A wheeled tank holds 180 L of water-based coolant for a lapping machine. Its body is a folded steel trough, open at both ends. Design the piece that closes an end.

- The trough's section is 810 mm wide and 215 mm high outside, in 3 mm weldable sheet. All four corners have an outside radius of 6 mm, and the top edges turn in by 28 mm.
- A flat lid lies on the trough, 215 mm above its underside.
- Full, the coolant stands 171 mm above the underside. Nothing may leak.
- Two hooks of 12 mm rod, 500 mm apart, must be able to tow the full cart from either end. Allow 150 N in all.
- A sludge bin stands 10 mm beyond the trough's cut edge. Its rim is 40 mm lower than the trough's.
- Both ends take the same piece: 80 a year for 40 machines.

The trough already gives the section, so the end is a flat plate of 810 x 215 mm with 6 mm corners. It lies on the trough's cut edge, flush all round, and is welded there. Laser cutting from S235 needs no tooling for 80 a year, and powder coating after welding protects it from the coolant.

The sheet is 2 mm thick. Taken as a strip held only at the bottom, it sees 9.81e-6 x 168³ / 6 = 7.8 N mm per mm of width from the coolant, or 12 MPa. Towing is harder on it: 75 N at each hook, 189 mm above the trough's floor and spread over an assumed 250 mm, gives 75 x 189 x 6 / (250 x 2²) = 85 MPa. Both together stay well below the yield of 235 MPa.

The hooks take two lugs of 6 mm S235, 26 mm high and 30 mm long, welded upright to the outside all round. Their 14 mm holes lie 23 mm below the top edge, with 6 mm of steel above, below and in front of them. The lugs reach over the bin, 4 mm above its rim. For the far end the piece is turned half round, so that its lugs point outward there too.

Holes in the plate itself would need no lugs, but they would leak when the full cart is towed. Their lower edges would be 14 mm above the full coolant level. The tank is 1335 mm long, so a start or stop at only 9.81 x 14 / 667 = 0.2 m/s² lifts the coolant by 14 mm at one end, and it would run out onto the floor. The unpierced plate holds it up to the lid, 44 mm above the full level, which takes a steady 9.81 x 44 / 667 = 0.65 m/s². A sudden start throws the coolant about twice as high, so half of this, 0.32 m/s², already reaches the joint under the lid. The lid's designer is asked for a bead of sealant there all round, as the coolant also reaches the joint along the sides.

The model, in FreeCAD:

```python
"""Tank end."""

import FreeCAD as App
import Part
from FreeCAD import Vector

SHEET, PLATE = 2, 3
TANK = (810, 1335, 215)
TOW_HOLE_D, TOW_HOLE_X, TOW_HOLE_DOWN = 14, 250, 23  # under the tank's rim, in lugs, so that the plate stays whole
LUG_T, LUG_L, LUG_H = 6, 30, 26  # they pass 4 above the sludge bin's rim

size = TANK
tow_holes = (-TOW_HOLE_X, TOW_HOLE_X)

part = Part.makeBox(size[0], SHEET, size[2])
corners = [e for e in part.Edges if e.BoundBox.YLength > SHEET / 2]
part = part.makeFillet(2 * PLATE, corners)
for x in tow_holes:
    # The outside of the plate is at y = 0
    spot = Vector(size[0] / 2 + x - LUG_T / 2, -LUG_L, size[2] - TOW_HOLE_DOWN - LUG_H / 2)
    lug = Part.makeBox(LUG_T, LUG_L, LUG_H, spot)
    tip = [e for e in lug.Edges if e.BoundBox.XLength > LUG_T / 2 and e.BoundBox.YMax < -LUG_L / 2]
    lug = lug.makeFillet(2 * PLATE, tip)
    middle = spot + Vector(0, LUG_H / 2, LUG_H / 2)
    lug = lug.cut(Part.makeCylinder(TOW_HOLE_D / 2, LUG_T, middle, Vector(1, 0, 0)))
    part = part.fuse(lug)

result = part
Part.show(result)
```
